- On the back of a gantry's bridge, a bearing housing carries the shaft of a rack wheel. This part gives the housing a true face on a welded tube.
- Datum: the shaft's axis, which runs parallel to the tube's back wall and 65 mm behind it.
- Tube: 6 mm wall; its flat back begins 21 mm above the axis.
- Housing: 97 mm wide, from 50 mm below the axis to 118 mm above. Its mounting face is 53 mm from the axis. Four M10 screws, 60 mm apart sideways, at 56 and 100 mm height.
- Above the housing sits a small block with an adjusting screw: two M5, 26 mm apart, at 130 mm height; the block is 14 mm high.
- Load: up to 7 kN square to the wall, at the axis's height, 90 mm to one side of the housing's middle.
- 80 a year.

Axis to wall is 65 mm and axis to housing 53 mm, so the finished pad is 12 mm thick. It is sawn from 15 mm bright S235 flat, welded on, and faced afterwards; the spare 3 mm takes up the tube's error and the welding distortion.

The pull acts below the screws and to one side. Levering the housing about its upper and side edges, 7 kN puts about 10 kN on the worst M10, or 170 MPa. A 6 mm tube wall alone would give that screw too little thread. The pad's 12 mm are tapped right through, and the thread runs on into the wall.

The pad is 100 mm wide, just over the housing's width. It starts at 30 mm height, where the tube is flat with room for a weld, and ends at 142 mm, so that the adjusting block stands on the same faced surface.

The part in build123d (millimetres):

```python
"""Bearing pad."""

from dataclasses import dataclass
from build123d import *

X = Vector(1, 0, 0)
ON_BASE = (Align.CENTER, Align.CENTER, Align.MIN)
G_EIGHTH, G_QUARTER = 9.728, 13.157  # pipe threads, ISO 228
GLAND = 20  # M20 x 1.5, EN 60423
PITCH = {3: 0.5, 4: 0.7, 5: 0.8, 6: 1, 8: 1.25, 10: 1.5, 12: 1.75, 16: 2, GLAND: 1.5, G_EIGHTH: 0.907, G_QUARTER: 1.337}  # ISO 261
TAP_DRILL = {3: 2.5, 4: 3.3, 5: 4.2, 6: 5, 8: 6.8, 10: 8.5, 12: 10.2, 16: 14, GLAND: 18.5, G_EIGHTH: 8.8}


@dataclass
class Holes:
    """Like holes that enter at the points `at` and run `along` for `depth`."""
    d: float
    at: list
    along: Vector
    depth: float
    kind: str = "drilled"  # or tapped, reamed
    blind: bool = False
    sink: float = 0  # diameter of the counterbore
    sunk: float = 0  # and its depth

    @property
    def drilled_depth(self):
        return self.depth + (3 * PITCH[self.d] if self.blind and self.kind == "tapped" else 0)

    def seats(self, *places):
        """Where the screw heads bear, on each placed copy of the piece."""
        return [place * Plane(Vector(p) + self.along * self.sunk, z_dir=-self.along).location for place in places for p in self.at]

    def threads(self):
        return [{"male": False, "d": self.d, "pitch": PITCH[self.d], "from": list(p), "to": list(Vector(p) + self.along * self.depth)} for p in self.at]


def tapped(m, at, along, depth, blind=False):
    return Holes(m, at, along, depth, "tapped", blind)


def drill(*patterns):
    """Cuts hole patterns into the part that is being built."""
    for holes in patterns:
        with Locations(*[Plane(p, z_dir=holes.along) for p in holes.at]):
            Cylinder(holes.d / 2, holes.depth, align=ON_BASE, mode=Mode.SUBTRACT)
            if holes.sink:
                Cylinder(holes.sink / 2, holes.sunk, align=ON_BASE, mode=Mode.SUBTRACT)
            if holes.drilled_depth > holes.depth:
                Cylinder(TAP_DRILL[holes.d] / 2, holes.drilled_depth, align=ON_BASE, mode=Mode.SUBTRACT)


def row(count, pitch, middle=0):
    return [middle + (k - (count - 1) / 2) * pitch for k in range(count)]


def slab(xs, ys, zs):
    """Adds a block between two values of each coordinate to the part that is being built."""
    with Locations(Vector(sum(xs), sum(ys), sum(zs)) / 2):
        Box(*[abs(end - start) for start, end in (xs, ys, zs)])


SEAT = 12
BRIDGE_W = 150
SHAFT_X = 140
PAD_X = BRIDGE_W / 2 + SEAT - SHAFT_X  # the face of the pads on the bridge's back, from the shafts
BEARING_HOUSING_Z = (-50, 118)
BEARING_SCREW_Y, BEARING_SCREW_Z = 60, (56, 100)
BEARING_PAD_W, BEARING_PAD_Z = 100, (30, 142)
PUSH_BLOCK = (40, 14, 14)
PUSH_BLOCK_HOLES = 26
PUSH_GAP = 5


def push_block_z(top):
    """Of the push block above a housing or bracket."""
    return top + PUSH_GAP + PUSH_BLOCK[1] / 2


def pad_holes(m, screws, top):
    """In a pad on the bridge's back, about the shaft that it carries."""
    return [tapped(m, [(PAD_X, y, z) for y, z in screws], -X, SEAT), tapped(5, [(PAD_X, y, push_block_z(top)) for y in row(2, PUSH_BLOCK_HOLES)], -X, SEAT)]


BEARING_SCREWS = [(y, z) for y in row(2, BEARING_SCREW_Y) for z in BEARING_SCREW_Z]
BEARING_PAD_HOLES = pad_holes(10, BEARING_SCREWS, BEARING_HOUSING_Z[1])
width = BEARING_PAD_W
heights = BEARING_PAD_Z
holes = BEARING_PAD_HOLES

with BuildPart() as pad:
    slab((PAD_X - SEAT, PAD_X), row(2, width), heights)
    drill(*holes)

result = pad.part
```
